Each of a washing station's three nozzles needs a body that feeds it water and lets it be aimed by hand. One design should serve all three places.

- Mounting: a flat face with two M5 threads, 14 mm above and below the block's axis; M5 x 50 screws reach 5 mm into it.
- Water, 80 bar: at one place from a 10 mm pipe that ends in the mounting face, sealed by a 12 x 2 O-ring; at two places from a hose adapter, M10 x 1, on the side opposite the nozzle. Unused ports take an M10 x 1 plug.
- At the first place a 21.3 mm tube runs past, its axis 32 mm above the block's.
- Nozzle holder: turns on an M12 x 1.5 banjo bolt; its stem is 12 mm in diameter. It points 42° below the block's axis at two places and 106° at one. Stops are 6 mm pins, 30° to each side.
- Outdoors. 60 a year.

Drilled passages that meet in the middle suit a solid block, milled from 304 bar for water and detergent, then blackened.

It is 45 mm long between mounting face and screw heads, so the M5 x 50 screws reach 5 mm into their threads. The height is 45 mm too, but set off-centre: 25 mm below the axis and 20 above. The passing tube's surface is 21.35 mm up, so 1.35 mm stays free. A centred block would hit it.

The banjo thread enters the front. Behind it and at the mounting face are two M10 x 1 ports, of which one is always plugged. The mounting port has a 16 mm recess, 1.55 mm deep, which squeezes the 2 mm O-ring by 22 %.

The stop pins stand 17 mm from the pivot. For a 12 mm stem and a 6 mm pin, 30° of travel puts them 62° from the aim. Two aims need four reamed holes, 9 mm deep, and each block uses two. That makes all three blocks alike.

The part in build123d (millimetres):

```python
"""Swivel block. It has two inlets, of which one is plugged: a pipe feeds its mounting face, a hose the side opposite the nozzle.
The block's axis is X, through the origin; the mounting face lies at x = -22.5, the nozzle on the +Y side, and Z is up."""

from collections import namedtuple
from math import asin, cos, degrees, radians, sin
from build123d import *

X = Vector(1, 0, 0)
Y = Vector(0, 1, 0)
Thread = namedtuple("Thread", "d pitch core")
Drilling = namedtuple("Drilling", "at way d depth thread length finish", defaults=(None, 0, None))
M10F = Thread(10, 1, 9)
M12P = Thread(12, 1.5, 10.5)


def tapped(at, way, thread, length, depth=None):
    """A tapped hole; its core runs four pitches past the thread unless a depth is given."""
    return Drilling(Vector(at), way, thread.core, depth or length + 4 * thread.pitch, thread, length)


AIM = 30
PORT_L = 8
LANCE_SLOPE = 36
SWIVEL, SWIVEL_Y, SWIVEL_TOP, SWIVEL_SCREW = 45, (-12, 19), 20, 14
PORT_SEAL = (12, 2, 1.55)  # O-ring bore, cord and recess depth
STEM_D = 12
SIDE_AIM, TOP_AIM = 42, LANCE_SLOPE + 70  # below the swivel block's own axis
AIM_PIN_D = 6
AIM_PIN_R = 17
AIM_PIN_DEPTH = 9
AIM_PIN_TURN = AIM + degrees(asin((STEM_D + AIM_PIN_D) / 2 / AIM_PIN_R))
SWIVEL_FACE_HOLES = [tapped((0, SWIVEL_Y[1], 0), -Y, M12P, 14.5, 22)] + [
    Drilling(Vector(AIM_PIN_R * cos(radians(a)), SWIVEL_Y[1], -AIM_PIN_R * sin(radians(a))), -Y, AIM_PIN_D - 0.2, AIM_PIN_DEPTH + 3, length=AIM_PIN_DEPTH, finish=("ream", AIM_PIN_D - 0.02))
    for a in (aim + s * AIM_PIN_TURN for aim in (SIDE_AIM, TOP_AIM) for s in (-1, 1))]
SWIVEL_PORT_HOLES = [
    tapped((-SWIVEL / 2, 0, 0), X, M10F, PORT_L + 2, 14), tapped((0, SWIVEL_Y[0], 0), Y, M10F, PORT_L + 1, 14),
    Drilling(Vector(-SWIVEL / 2, 0, 0), X, 5, SWIVEL / 2, length=PORT_SEAL[2], finish=("counterbore", PORT_SEAL[0] + 2 * PORT_SEAL[1])),
    *[Drilling(Vector(-SWIVEL / 2, 0, s * SWIVEL_SCREW), X, 5.5, SWIVEL + 3) for s in (-1, 1)]]


def chamfered(points):
    """The corners (r, z) of a profile; a third number chamfers that corner."""
    out = []
    for before, point, after in zip([points[-1], *points], points, [*points[1:], points[0]]):
        here = Vector(point[:2])
        out += [here + (Vector(p[:2]) - here).normalized() * point[2] for p in (before, after)] if len(point) > 2 else [here]
    return [(p.X, p.Y) for p in out]


def turn(points, plane=Plane.XZ, mode=Mode.ADD):
    """Revolves a half profile about the plane's y direction."""
    with BuildSketch(plane) as profile:
        Polygon(*chamfered(points), align=None)
    revolve(profile.sketch, Axis(plane.origin, plane.y_dir), mode=mode)


def drill(holes):
    """Holes as a 118 degree drill leaves them, its tip at their depth; threads stand at their major diameter."""
    for hole in holes:
        r, kind = hole.d / 2, hole.finish[0] if hole.finish else None
        wide = hole.thread.d / 2 if hole.thread else hole.finish[1] / 2 if kind else r
        mouth = [(wide, -1), (wide, 0), (r, wide - r)] if kind == "countersink" else [(wide, -1), (wide, hole.length), (r, hole.length)] if wide > r else [(r, -1)]
        side = Plane(hole.at, z_dir=hole.way).x_dir
        turn([(0, -1), *mouth, (r, hole.depth - 0.6 * r), (0, hole.depth)], Plane(hole.at, side, side.cross(hole.way)), Mode.SUBTRACT)


with BuildPart() as part:
    with BuildSketch(Plane.XZ.offset(-SWIVEL_Y[1])):
        with Locations((0, SWIVEL_TOP - SWIVEL / 2)):
            RectangleRounded(SWIVEL, SWIVEL, 2)
    extrude(amount=SWIVEL_Y[1] - SWIVEL_Y[0])
    drill(SWIVEL_FACE_HOLES + SWIVEL_PORT_HOLES)

result = part.part
```
